- Main member of a cleaning robot's brush head, running across its full width.
- Datum: the robot's middle, and the beam's own centre line.
- Ends: side plates with inner faces 560 mm either side. A welded plug, 25.8 mm square, fills each end and stands 4 mm proud to meet the plate.
- Rear: two hinge arms centred at ±181 mm, each with two M6 threads 22 mm apart, level with the centre line. Screws come from the front.
- Rear: two sensor brackets at ±310 mm, each with two 4.2 mm tapping screws 20 mm apart, on the centre line.
- Top: a sheet hood with six 4.2 mm tapping screws at ±100, ±300 and ±500 mm, 5 mm behind the centre line.
- Worst load: 400 N rearward at one end, when the robot drives into an obstacle.
- Wet, outdoors; 200 a year.

Every neighbour wants a flat face, and the load bends and twists the beam. Stock square tube in 6063-T6 answers both, and needs only sawing and drilling. The 30 x 30 x 2 mm size accepts the 25.8 mm plugs. Its length is 2 × (560 - 4) = 1112 mm.

Screwing the arms through both walls would crush the tube. Each M6 position therefore has a 10.2 mm hole in front and a 6.6 mm hole behind. A sleeve passes through the front one and bears on the inside of the rear wall, so the screw clamps that wall alone.

The holes also mark the weakest section. From the outer arm screw to the end is 368 mm, so 400 N gives 147 N m. With the holes taken out, the section modulus is about 1470 mm³ and the stress 100 MPa, well below the yield of 6063-T6. The hood and brackets need only 3.4 mm pilot holes for their tapping screws.

CAD program (build123d, mm):

```python
"""Head beam. Square tube along x; sleeves pass through its front wall and bear the arms' screws"""

from build123d import *

CLEAR = {3: 3.4, 4: 4.5, 5: 5.5, 6: 6.6, 8: 9}
PLATE = 6
TUBE = 30
TUBE_WALL = 2
TUBE_R = 0.5
SIDES = (-1, 1)
HEAD_X = 560  # inner faces of the end plates
BEAM_Y = 95
BEAM_Z = 130
BEAM_PLUG_PROUD = 4
BEAM_L = 2 * (HEAD_X - BEAM_PLUG_PROUD)
SLEEVE_HOLE = 10.2
TAPPING_PILOT = 3.4  # for ST 4.2 screws
HOOD_SCREW_Y = 100
HOOD_SCREW_X = range(-500, 501, 200)
ARM_BOLT_X = 11
TUB_X = 178
FRONT_SENSOR_X = 310
FRONT_BRACKET_Z = 130
BRACKET_SCREW = 10
ARM_X = TUB_X + PLATE / 2


def holes(*rows):
    """A sketch of round holes; each row is (diameter, centres)."""
    with BuildSketch() as sketch:
        for d, centres in rows:
            with Locations(*centres):
                Circle(d / 2)
    return sketch.sketch


def square_tube(length):
    """Stock tube along z."""
    with BuildPart() as tube:
        with BuildSketch():
            RectangleRounded(TUBE, TUBE, TUBE_R)
            Rectangle(TUBE - 2 * TUBE_WALL, TUBE - 2 * TUBE_WALL, mode=Mode.SUBTRACT)
        extrude(amount=length / 2, both=True)
    return tube.part


BEAM_BOLT_X = [s * ARM_X + k * ARM_BOLT_X for s in SIDES for k in SIDES]
BEAM_SENSOR_X = [s * FRONT_SENSOR_X + k * BRACKET_SCREW for s in SIDES for k in SIDES]

bolts = [(x, 0) for x in BEAM_BOLT_X]
with BuildPart() as beam:
    add(square_tube(BEAM_L), rotation=(0, 90, 0))
    extrude(Plane.XZ * holes((SLEEVE_HOLE, bolts)), TUBE, mode=Mode.SUBTRACT)
    extrude(Plane.XZ * holes((CLEAR[6], bolts), (TAPPING_PILOT, [(x, FRONT_BRACKET_Z - BEAM_Z) for x in BEAM_SENSOR_X])), -TUBE, mode=Mode.SUBTRACT)
    extrude(holes((TAPPING_PILOT, [(x, HOOD_SCREW_Y - BEAM_Y) for x in HOOD_SCREW_X])), TUBE, mode=Mode.SUBTRACT)

result = beam.part
```
